A hollow steel bolt holds a drain valve to a vacuum tank, passing outward through a 12.7 mm hole in a 14 mm glass wall; this part sits under the bolt's head inside the tank, keeps steel off the glass and lets air and waste into the bolt. The bolt is 10 mm thick, but 7.5 mm for the first 6 mm under its 19 mm hexagon head, where a 4.2 mm cross hole, 2.5 mm from the head, may end up facing any way; outside, the valve body must land on the glass round the hole. The bolt's axis is 17 mm above a floor of 251 x 71 mm with a 5 mm corner radius, at most 200 ml may stay there, part and 3.5 mm head together may stand 9.5 mm into the tank, and 500 a year must bear 2 N m on the bolt in water, alcohols and acetonitrile.

This is a washer, a sleeve and an inlet in one. It is turned from PP rod, which stands the solvents and is soft against glass; the inlet slot is then milled.

The flange is 19 mm across, as wide as the bolt's head, and 4.5 mm thick, so with the head it stands 8 mm into the tank. A slot 5 mm wide runs out through the flange and is set facing down. It draws from 17 - 9.5 = 7.5 mm above the floor, which leaves 251 x 71 x 7.5 mm = 134 ml.

The 10.2 mm bore leaves a 1.35 mm gap round the bolt's neck. Liquid can go round either side, through 2 x 1.35 x 6 = 16 mm², to a cross hole of 14 mm², whichever way that faces.

The sleeve is 12.4 mm across and 12 mm long. It ends 2 mm inside the wall, so it cannot hold the valve body off the glass.

At 2 N m the bolt pulls about 2 / (0.2 x 0.010) = 1 kN. On 141 mm² of flange that is 7 MPa, well under PP's yield.

The model, in build123d:

```python
"""Stem washer."""

from build123d import *

BREAK = 0.5  # chamfer of turned pieces
WASHER_D, WASHER_T, WASHER_BORE, DRAIN_W = 19, 4.5, 10.2, 5  # set with its slot down, to draw off waste
SLEEVE_D, SLEEVE_L = 12.4, 12  # keeps the steel off the glass
CUT = Mode.SUBTRACT


def rod(d, z0, z1, mode=Mode.ADD):
    """A cylinder on the z axis of the piece being built."""
    with Locations((0, 0, (z0 + z1) / 2)):
        Cylinder(d / 2, abs(z1 - z0), mode=mode)


def ends(part, which):
    """The edges at the lowest (0) or highest (-1) end."""
    return part.edges().group_by(Axis.Z)[which]


with BuildPart() as washer:
    rod(WASHER_D, 0, WASHER_T)
    rod(SLEEVE_D, WASHER_T, WASHER_T + SLEEVE_L)  # lies in the glass
    chamfer(ends(washer, -1), BREAK)
    rod(WASHER_BORE, 0, WASHER_T + SLEEVE_L, CUT)
    Box(DRAIN_W, WASHER_D, WASHER_T, align=(Align.CENTER, Align.MAX, Align.MIN), mode=CUT)  # head and glass close its sides

result = washer.part
```
